A meal hopper needs its two long walls; one design serves both, 400 a year. Measure from the axis of the auger that runs along the bottom.

- The two end plates stand 359 mm apart. Their edge flanges leave 222 mm free to each side of the axis.
- The auger's tube is cut open 18 mm above the axis. There its rim lies between 26.5 and 30 mm from the centre, and the wall must close onto it.
- A sloping false floor carries the meal. Its foot rests on your wall, 34 mm out and 22.5 mm up. It rises at 50° and meets your wall's inner face 217 mm out and about 240 mm up.
- The hopper's top is at 395 mm.

Each floor passes on about 175 N from a full hopper. All joints are welded and the hopper is then painted, so no closed hollow may be left without a vent.

The wall has two jobs: to stand upright beside the meal, and to close the space under the false floor down to the tube. One sheet with one bend does both. It is 2 mm DC01, laser-cut, folded and welded in; 175 N asks for no more.

The upright part stands with its outer face 219 mm from the centre, which puts the inner face at 217, where the floor ends. The bend is 100 mm above the axis, well below the point where the floor meets the wall. From there the sheet slopes inward at 23° and lands on the tube's rim, 29 mm from the centre. The floor's foot rests on this slope, so wall and floor form a stiff closed triangle.

That triangle is hollow, so a 4 mm hole near the lower edge vents it. The sheet is 359 mm long, to butt against both end plates.

The model, in CadQuery:

```python
"""Hopper side. Heights count from 900 mm below the auger's axis, which lies at z = AUGER_Z."""

from math import atan2, tan
import cadquery as cq

PED_L = 365
PED_HALF = 225
HOPPER_TOP = 1295
HOPPER_KNEE = 1000
HOPPER_T = 3
HOPPER_SIDE_T = 2
AUGER_Z = 900
TUBE_D = 70
TROUGH = 18

y, half = PED_HALF - 2 * HOPPER_T, PED_L / 2 - HOPPER_T
low, knee = (TUBE_D / 2 - 6, AUGER_Z + TROUGH), (y, HOPPER_KNEE)

run, rise = knee[0] - low[0], knee[1] - low[1]
turn = atan2(run, rise)  # bend from the slope to the upright
slope = cq.Plane(origin=(0, *low), xDir=(1, 0, 0), normal=(0, -rise, run))
low_inner = slope.toWorldCoords((0, 0, HOPPER_SIDE_T))
knee_inner = (y - HOPPER_SIDE_T, HOPPER_KNEE + HOPPER_SIDE_T * tan(turn / 2))

side = (
    cq.Workplane("YZ")
    .polyline([
        low,
        knee,
        (y, HOPPER_TOP),
        (y - HOPPER_SIDE_T, HOPPER_TOP),
        knee_inner,
        (low_inner.y, low_inner.z),
    ])
    .close()
    .extrude(half, both=True)
)
side = side.edges(cq.selectors.NearestToPointSelector((0, *knee))).fillet(2 * HOPPER_SIDE_T)
side = side.edges(cq.selectors.NearestToPointSelector((0, *knee_inner))).fillet(HOPPER_SIDE_T)

# vents the hollow under the false floor
vent = cq.Workplane(slope).center(0, 40).circle(4 / 2).extrude(HOPPER_SIDE_T)
result = side.cut(vent)
```
